Students bolt their own equipment to this platform on top of a small indoor rover. Datum: middle of its top face, x forward, z up, mm.
- Payload 2.5 kg, on M3 screws in many positions; their leads must pass down through the platform.
- Bumps: 74 N down in the middle, 85 N along x.
- Stands on six M3 posts at x 0 and ±75, y ±65.5.
- Carries a ranging module that looks forward: board 45 x 21, front face at x 121, middle at z -16.5. M2 screws at 41 x 17; two 16 mm cans 26 apart; a 10 x 3.8 crystal 7.2 below the middle. Four pins point up at x 115.5, to be reached from above.
- Switch with a 19.2 (along y) x 13 cut-out at x 87.5; socket with a 12 mm neck, 11 over its flats, at x -84.5.
- 600 a year, dry rooms.

The platform needs a flat top and a vertical face for the ranger, and one folded sheet gives both: 1.2 mm DC01, laser cut, bent four times and powder coated.

The posts set the span. With 74 N in the middle of 131 mm, a 100 mm strip less three holes sees 74 x 131/4 / 21.6 = about 112 MPa. Edges folded down 8 mm stiffen the rim.

The front edge runs down to 27.5 mm, just past the module's lower edge, and narrows to 48 mm there. It has clearance holes for cans, crystal and screws. A window cut through the front bend leaves the four pins open from above.

For the payload there is a five by five grid of 3.4 mm holes at 28.3 x 21.4 mm, plus four cross slots 41.5 mm long near the ends for odd hole spacings. Four 10 mm holes take grommets for the users' leads. The socket's hole has two flats, so the socket cannot turn when its nut is tightened.

The part in build123d (millimetres):

```python
"""Deck."""

from build123d import *

SHEET = 1.2
BEND = 1.2  # inside radius of every bend
COAT = 0.06  # thickness of the powder; close openings are cut this much larger all round
RELIEF = 0.6  # a bend stops this short of the corner
M3_CLEAR = 3.4
M2_CLEAR = 2.4
POST_PITCH = 75
POST_SPAN = 131
DECK_L = 245
DECK_W = 147
DECK_DEPTH = 8
DECK_TAB = 1.8  # the side edges run on past their bends
GRID_D = M3_CLEAR  # grid and slots pass M3 screws after coating
GRID_PITCH = (28.3, 21.4)
GRID_COUNT = 5
DECK_SLOT_L = 41.5
DECK_SLOT_PITCH = (209.5, 81.5)
DECK_ROCKER_X = 87.5
DECK_SOCKET_X = -84.5
NOSE_DEPTH = 27.5
NOSE_W = 48  # at its lower edge
WINDOW_W = 30
WINDOW_BACK = (11, 17)  # reach into the top, and width there
WINDOW_FRONT = ((15, 4.8), (7, 7.2), (4, 11.5))  # half width and depth of its corners in the nose
GROMMET_PITCH = (151, 77.5)
GROMMET_HOLE = 10
ROCKER_CUT = (19.2, 13)  # KCD1 cut-out
SOCKET_FLANGE = 14
SOCKET_NECK = 12  # M12 x 1, for a 5.5 x 2.1 barrel plug
SOCKET_FLATS = 11
SENSOR_DEPTH = 16.5  # of its middle, under the deck's top
SENSOR_SCREWS = (41, 17)
CAN_D = 16
CAN_PITCH = 26
CRYSTAL = (10, 3.8, 3.5)
CRYSTAL_DROP = 7.2


def row(pitch, count):
    return [(i - (count - 1) / 2) * pitch for i in range(count)]


def corners(pitch):
    return [(x, y) for x in row(pitch[0], 2) for y in row(pitch[1], 2)]


def symmetric(half):
    """An outline from the points of its right half."""
    return [*half, *[(-u, v) for u, v in reversed(half)]]


POSTS = [(x, y) for x in row(POST_PITCH, 3) for y in row(POST_SPAN, 2)]


def flange(wall, reach, width):
    """A bend and its wall, hanging from a top face at z = 0, with its outside at x = reach."""
    outer = BEND + SHEET
    with BuildPart() as folded:
        with BuildSketch(Plane.XZ):
            with Locations((reach - outer, -outer)):
                Circle(outer)
                Circle(BEND, mode=Mode.SUBTRACT)
                Rectangle(outer, outer, align=Align.MIN, mode=Mode.INTERSECT)
        extrude(amount=width / 2, both=True)
        with BuildSketch(Plane.YZ.offset(reach)):
            add(wall)
        extrude(amount=-SHEET)
    return folded.part


def flat_panel(length, width):
    """The flat between four bends, with its corner reliefs."""
    with BuildSketch() as panel:
        Rectangle(length, width - 2 * RELIEF)
        Rectangle(length - 2 * RELIEF, width)
        fillet(panel.vertices().sort_by_distance((0, 0))[:4], 0.5)
    return panel.sketch


def top_panel(length, width, rocker_x, socket_x):
    """The top, with its openings for posts, grommets, switch and socket."""
    with BuildSketch() as panel:
        add(flat_panel(length, width))
        with Locations(*POSTS):
            Circle(M3_CLEAR / 2, mode=Mode.SUBTRACT)
        with Locations(*corners(GROMMET_PITCH)):
            Circle(GROMMET_HOLE / 2 + COAT, mode=Mode.SUBTRACT)
        with Locations((rocker_x, 0)):
            Rectangle(*[size + 2 * COAT for size in ROCKER_CUT], rotation=90, mode=Mode.SUBTRACT)
        with BuildSketch(mode=Mode.SUBTRACT):  # two flats keep the socket from turning
            with Locations((socket_x, 0)):
                Circle(SOCKET_NECK / 2 + 0.2)
                Rectangle(SOCKET_FLANGE, SOCKET_FLATS + 0.4, mode=Mode.INTERSECT)
    return panel.sketch


bend = BEND + SHEET
side, end = DECK_L / 2 - bend - RELIEF, DECK_W / 2 - bend - RELIEF
with BuildSketch() as side_edge:
    with Locations((0, -bend)):
        Rectangle(2 * (side + DECK_TAB), DECK_DEPTH - bend, align=(Align.CENTER, Align.MAX))
with BuildSketch() as rear_edge:
    with Locations((0, -bend)):
        Rectangle(2 * end, DECK_DEPTH - bend, align=(Align.CENTER, Align.MAX))
with BuildSketch() as nose:
    Polygon(*symmetric([(NOSE_W / 2, -NOSE_DEPTH), (end, -bend)]), align=None)
    Polygon(*symmetric([*[(y, -depth) for y, depth in reversed(WINDOW_FRONT)], (WINDOW_W / 2, 0)]), align=None, mode=Mode.SUBTRACT)
    with Locations((0, -SENSOR_DEPTH)):
        with GridLocations(CAN_PITCH, 0, 2, 1):
            Circle(CAN_D / 2 + 0.5, mode=Mode.SUBTRACT)
        with Locations(*corners(SENSOR_SCREWS)):
            Circle(M2_CLEAR / 2, mode=Mode.SUBTRACT)
        with Locations((0, -CRYSTAL_DROP)):
            SlotOverall(CRYSTAL[0] + 0.7, CRYSTAL[1] + 0.7, mode=Mode.SUBTRACT)
with BuildPart() as deck:
    extrude(top_panel(DECK_L - 2 * bend, DECK_W - 2 * bend, DECK_ROCKER_X, DECK_SOCKET_X), amount=SHEET, dir=(0, 0, -1))
    add(flange(nose.sketch, DECK_L / 2, 2 * end))
    add(flange(rear_edge.sketch, DECK_L / 2, 2 * end), rotation=(0, 0, 180))
    with PolarLocations(0, 2, start_angle=90):
        add(flange(side_edge.sketch, DECK_W / 2, 2 * side))
    with BuildSketch():
        with GridLocations(*GRID_PITCH, GRID_COUNT, GRID_COUNT):
            Circle(GRID_D / 2)
        with Locations(*corners(DECK_SLOT_PITCH)):
            SlotOverall(DECK_SLOT_L, GRID_D, rotation=90)
        with Locations((DECK_L / 2, 0)):  # the window over the sensor's pins runs through the bend
            Polygon(*symmetric([(WINDOW_W / 2, 0), (WINDOW_W / 2, bend + 1), (WINDOW_BACK[1] / 2, WINDOW_BACK[0])]), align=None, rotation=90)
    extrude(amount=-bend, mode=Mode.SUBTRACT)

result = deck.part
```
